This hood keeps rain off the electronics on a drone's upper deck, an eight-sided plate of 410 × 218 mm with 89 mm ends and 258 mm sides. From the middle of the deck's top, x forward, leads arch 65 mm high; a radar at the front looks through a 53.4 × 37.4 mm window centred 31 mm up; rear arm roots, 34 mm wide, 42 mm high and wrapped in 3 mm foam, leave at 49° through (−137.5, ±105). On top stand a gas monitor at x = −8 (2.9 mm screws at 0 and ±74 by ±46, lead 61 mm behind its middle), a 48 mm satellite antenna at x = 147 (M3 at y = ±15, central lead) and a 6 mm aerial stud at x = −150; each side needs a 176 × 30 mm hand opening at x = −5, 26 mm up, with 4.6 mm collars on 194 × 34 mm, and 120 hoods are made a year. Six lugs, glued inside the hood's two ends and two front slants, stand on the deck and take M3 screws from below.

A thin hood over 400 mm long suits vacuum-formed ABS: one raised tool serves 120 a year, and the openings are routed and drilled afterwards.

- The walls must leave the tool, so the long sides lean in by 3.5 mm over 59 mm and the ends by 10 mm. Corners of R20 and top edges of R8 keep the sheet from thinning sharply. The hood has 1.75 times the area of its footprint, so a 2 mm sheet would come out at 1.1 mm on average. It takes a 4 mm sheet, which leaves 2.3 mm on average, more on the roof and less down the walls.
- The hood is 71 mm high. Its inside lies 66 mm over the deck, just above the leads.
- The rim hangs 3 mm below the deck's top, with 0.5 to 1 mm of gap round the plate, so water drips off outside.
- Each arm notch is 38.4 mm wide and reaches 44.2 mm up. That leaves 2.2 mm round the root and squeezes the foam by a quarter. The notches are open below, so the hood drops straight on.
- Collar holes are 5.2 mm, which lets the panels' screws clamp on the collars and not on the sheet.

The model, in FreeCAD:

```python
"""Cover. The middle of the deck's top lies at (0, 0, 332), and x points forward."""

import math
import FreeCAD as App
import Part
from FreeCAD import Vector

MOTOR_DIAGONAL = 1000
ARM_ANGLE = 49  # from the long axis, in plan
ARM_LENGTH = 310  # folding face to rotor axis
LOWER_TOP, UPPER_TOP = 238, 332
WALL = 2  # of the formed cover
UPPER_WHIP = (-150, 0)
WHIP_STUD = (6, 7)
COVER_ROWS = [(329, 208, 46, 130, 112), (388, 198, 40, 127, 108.5), (400, 193, 37, 120, 96)]
COVER_R, COVER_BLEND = 20, 8
COVER_TOP = COVER_ROWS[-1][0]
NOTCH_L = 70
NOTCH_GAP = 2.2
HATCH_X = -5
HATCH_Z = 358
STRIP_X, STRIP_PITCH, HATCH_OPENING = 97, 34, (176, 30, 8)
HATCH_HOLES = [(u, v) for u in (-STRIP_X, STRIP_X) for v in (-STRIP_PITCH / 2, STRIP_PITCH / 2)]
COLLAR_HOLE = 5.2
WINDOW_Z = 363
WINDOW_W = 54
WINDOW_H = 38
WINDOW_R = 4
GNSS_X = 147
GNSS_HOLES = [(0, -15), (0, 15)]
GAS_X = -8
GAS_BOSSES = [(u, v) for u in (-74, 0, 74) for v in (-46, 46)]
GAS_PORT, GAS_PORT_D, GNSS_PORT_D = (-61, 0), 10, 8
ROOT_W = 34
ROOT_H = 42
CLEARANCE = {2.2: 2.5, 2.5: 2.9, 2.9: 3.3, 3: 3.4, 4: 4.5, 6: 6.4, 12: 12.3}


def cos(degrees):
    return math.cos(math.radians(degrees))


def pos(x, y, z, turn=0):
    return App.Placement(Vector(x, y, z), App.Rotation(Vector(0, 0, 1), turn))


def facing(origin, z_dir, x_dir):
    z_dir, x_dir = Vector(*z_dir), Vector(*x_dir)
    return App.Placement(Vector(*origin), App.Rotation(x_dir, z_dir.cross(x_dir), z_dir, "ZXY"))


CORNERS = [(1, -1), (1, 1), (-1, -1), (-1, 1)]
ROTOR_XY = MOTOR_DIAGONAL / 2 * cos(45)
AXES = [pos(fore * ROTOR_XY, side * ROTOR_XY, (LOWER_TOP if fore > 0 else UPPER_TOP) + ROOT_H / 2,
            side * (90 - fore * (90 - ARM_ANGLE))) for fore, side in CORNERS]
FACES = [axis * pos(-ARM_LENGTH, 0, 0) for axis in AXES]
COVER_RISE = COVER_ROWS[1][0] - COVER_ROWS[0][0]
NOSE_LEAN, SIDE_LEAN = ((COVER_ROWS[0][k] - COVER_ROWS[1][k]) / COVER_RISE for k in (1, 4))
WINDOW_X = COVER_ROWS[0][1] - NOSE_LEAN * (WINDOW_Z - COVER_ROWS[0][0])
HATCHES = [facing((HATCH_X, s * (COVER_ROWS[0][4] - SIDE_LEAN * (HATCH_Z - COVER_ROWS[0][0])), HATCH_Z), (0, s, SIDE_LEAN), (1, 0, 0)) for s in (-1, 1)]
GAS_SEAT = Vector(GAS_X, 0, COVER_TOP)
GNSS_SEAT = Vector(GNSS_X, 0, COVER_TOP)
COVER_NOTCHES, NOTCH_W = [face * pos(-20, 0, ROOT_H / 2 + NOTCH_GAP) for face in FACES[2:]], ROOT_W + 2 * NOTCH_GAP
COVER_HOLES = [(GAS_SEAT, GAS_BOSSES, CLEARANCE[2.9]), (GAS_SEAT, [GAS_PORT], GAS_PORT_D), (GNSS_SEAT, GNSS_HOLES, CLEARANCE[3]), (GNSS_SEAT, [(0, 0)], GNSS_PORT_D),
               (Vector(0, 0, COVER_TOP), [UPPER_WHIP], CLEARANCE[WHIP_STUD[0]])]


def outline(points, radius):
    """Closed wire through the points, with rounded corners."""
    arcs = []
    for i, p in enumerate(points):
        u = (points[i - 1] - p).normalize()
        v = (points[(i + 1) % len(points)] - p).normalize()
        half = u.getAngle(v) / 2
        setback = radius / math.tan(half)
        middle = p + (u + v).normalize() * (radius / math.sin(half) - radius)
        arcs.append((p + u * setback, middle, p + v * setback))
    edges = []
    for arc, following in zip(arcs, arcs[1:] + arcs[:1]):
        edges.append(Part.Arc(*arc).toShape())
        edges.append(Part.LineSegment(arc[2], following[0]).toShape())
    return Part.Wire(edges)


def half_octagon(nose, nose_half, shoulder, half, inset=0):
    slant = math.atan2(half - nose_half, nose - shoulder)
    x, y = shoulder - inset * math.tan(slant / 2), nose_half - inset * math.tan((math.pi / 2 - slant) / 2)
    return [(x, inset - half), (nose - inset, -y), (nose - inset, y), (x, half - inset)]


def octagon(front, rear, inset=0):
    return half_octagon(*front, inset) + [(-x, -y) for x, y in half_octagon(*rear, inset)]


def cover_body(inset):
    sections = []
    for (z, *plan), sink in zip(COVER_ROWS, (0, 0.4 * inset, inset)):
        points = octagon(plan, plan, inset * (0.5 if z == COVER_TOP else 1))
        sections.append(outline([Vector(x, y, z - sink) for x, y in points], COVER_R - inset))
    body = Part.makeLoft(sections, True, True)
    rims = [e for e in body.Edges
            if e.CenterOfMass.z > COVER_ROWS[1][0] - WALL and abs(e.Vertexes[0].Z - e.Vertexes[-1].Z) < 0.01]
    return body.makeFillet(COVER_BLEND - inset, rims)


cover = cover_body(0).cut(cover_body(WALL))

cutters = []
corners = [(-0.5, -0.5), (0.5, -0.5), (0.5, 0.5), (-0.5, 0.5)]
window = outline([Vector(WINDOW_X - 10, u * WINDOW_W, WINDOW_Z + v * WINDOW_H) for u, v in corners], WINDOW_R)
cutters.append(Part.Face(window).extrude(Vector(20, 0, 0)))

# behind the service panels
length, height, radius = HATCH_OPENING
opening = outline([Vector(HATCH_X + u * length, -COVER_ROWS[0][4], HATCH_Z + v * height) for u, v in corners], radius)
cutters.append(Part.Face(opening).extrude(Vector(0, 2 * COVER_ROWS[0][4], 0)))

for hatch in HATCHES:
    for u, v in HATCH_HOLES:
        collar = Part.makeCylinder(COLLAR_HOLE / 2, 3 * WALL, Vector(u, v, -1.5 * WALL))
        cutters.append(collar.transformed(hatch.toMatrix()))

for notch in COVER_NOTCHES:
    box = Part.makeBox(NOTCH_L, NOTCH_W, 50, Vector(-NOTCH_L / 2, -NOTCH_W / 2, -50))
    cutters.append(box.transformed(notch.toMatrix()))

for seat, points, diameter in COVER_HOLES:
    for u, v in points:
        cutters.append(Part.makeCylinder(diameter / 2, 3 * WALL, seat + Vector(u, v, -2 * WALL)))

for cutter in cutters:
    cover = cover.cut(cutter)

result = cover
Part.show(result)
```
